Needed: the front member of a field robot's deck frame, which holds the sensor mast and the front guard. Across, measure from its middle.

1. Two lengthwise tubes, 30 wide and 50 high, butt against its back at ±211 and are joined for good.
2. The deck sheet lies on top and its skirt against the front. The skirt turns away at ±343, which limits the length.
3. The mast stands on two vertical M8 bolts at ±44, which clamp right through.
4. The guard hangs on horizontal M6 screws at ±312, 13 above and below mid-height, also clamped right through.
5. A person leaning on the guard puts 560 N on it, 145 mm ahead of the skirt.
6. The sheet must be fixed down near both ends and between.

It works outdoors. Forty a year.

Matching the 50 mm height of the tubes behind it puts the deck sheet on one level, so this is a 30 × 50 × 2 mm tube in 6063-T6 on edge, sawn and drilled.

The leaning person twists it about its own axis, which lies behind the 2 mm skirt and half the tube's width: 280 N × (145 + 2 + 15) mm = 45 N m at each side. The shear is 45,000 / (2 × 28 × 48 × 2) = 8.4 MPa, so strength is ample. Clamping is the real problem, because a tightened screw would pull the 2 mm walls together. All six clamped positions are therefore drilled oversize for welded sleeves: 16.25 mm for the mast and 12.2 mm for the guard. All of these holes stay on the flat of the walls, clear of the 3 mm corners.

The length is 676 mm. That leaves room outside the guard's sleeves for a rivet at ±328, with 10 mm to the end, and stays 5 mm inside the turn of the skirt. Two more rivets at ±130 hold the middle of the sheet.

CAD program (FreeCAD, mm):

```python
"""Cross bearer. x runs across from its middle, y points up and z forward; the origin is the middle of the tube."""

import FreeCAD as App
import Part
from FreeCAD import Vector

BEARER_W = 30
BEARER_H = 50
BEARER_WALL = 2
BEARER_R = 3
CROSS_L = 676
CROSS_RIVETS_X = (130, 328)
LUG_X = 312
LUG_SCREW_PITCH = 26
MAST_BOLT_X = 44
SLEEVE_HOLE = {6: 12.2, 8: 16.25}
RIVET_HOLE = 4.9
SIDES = (1, -1)

LUG_SCREWS = [(s * LUG_X, e * LUG_SCREW_PITCH / 2) for s in SIDES for e in SIDES]


def rounded_bar(length, width, height, radius):
    """A bar along x, centred on the origin, with its long edges rounded."""
    bar = Part.makeBox(length, width, height, Vector(-length / 2, -width / 2, -height / 2))
    return bar.makeFillet(radius, [e for e in bar.Edges if e.BoundBox.XLength > length / 2])


def box_section(length, width, height, wall, radius):
    outer = rounded_bar(length, width, height, radius)
    return outer.cut(rounded_bar(length, width - 2 * wall, height - 2 * wall, radius - wall))


def bore_z(d, z0, z1, at):
    """A round cutter along z from z0 to z1 at each (x, y)."""
    return [Part.makeCylinder(d / 2, z1 - z0, Vector(x, y, z0), Vector(0, 0, 1)) for x, y in at]


def bore_y(d, y0, y1, at):
    """A round cutter along y from y0 to y1 at each x."""
    return [Part.makeCylinder(d / 2, y1 - y0, Vector(x, y0, 0), Vector(0, 1, 0)) for x in at]


def end_bearer():
    tube = box_section(CROSS_L, BEARER_H, BEARER_W, BEARER_WALL, BEARER_R)
    holes = bore_z(SLEEVE_HOLE[6], -BEARER_W, BEARER_W, LUG_SCREWS)
    holes += bore_y(RIVET_HOLE, 0, BEARER_H, [s * x for s in SIDES for x in CROSS_RIVETS_X])
    return tube.cut(holes)


bearer = end_bearer()
bearer = bearer.cut(bore_y(SLEEVE_HOLE[8], -BEARER_H, BEARER_H, [s * MAST_BOLT_X for s in SIDES]))

result = bearer
Part.show(result)
```
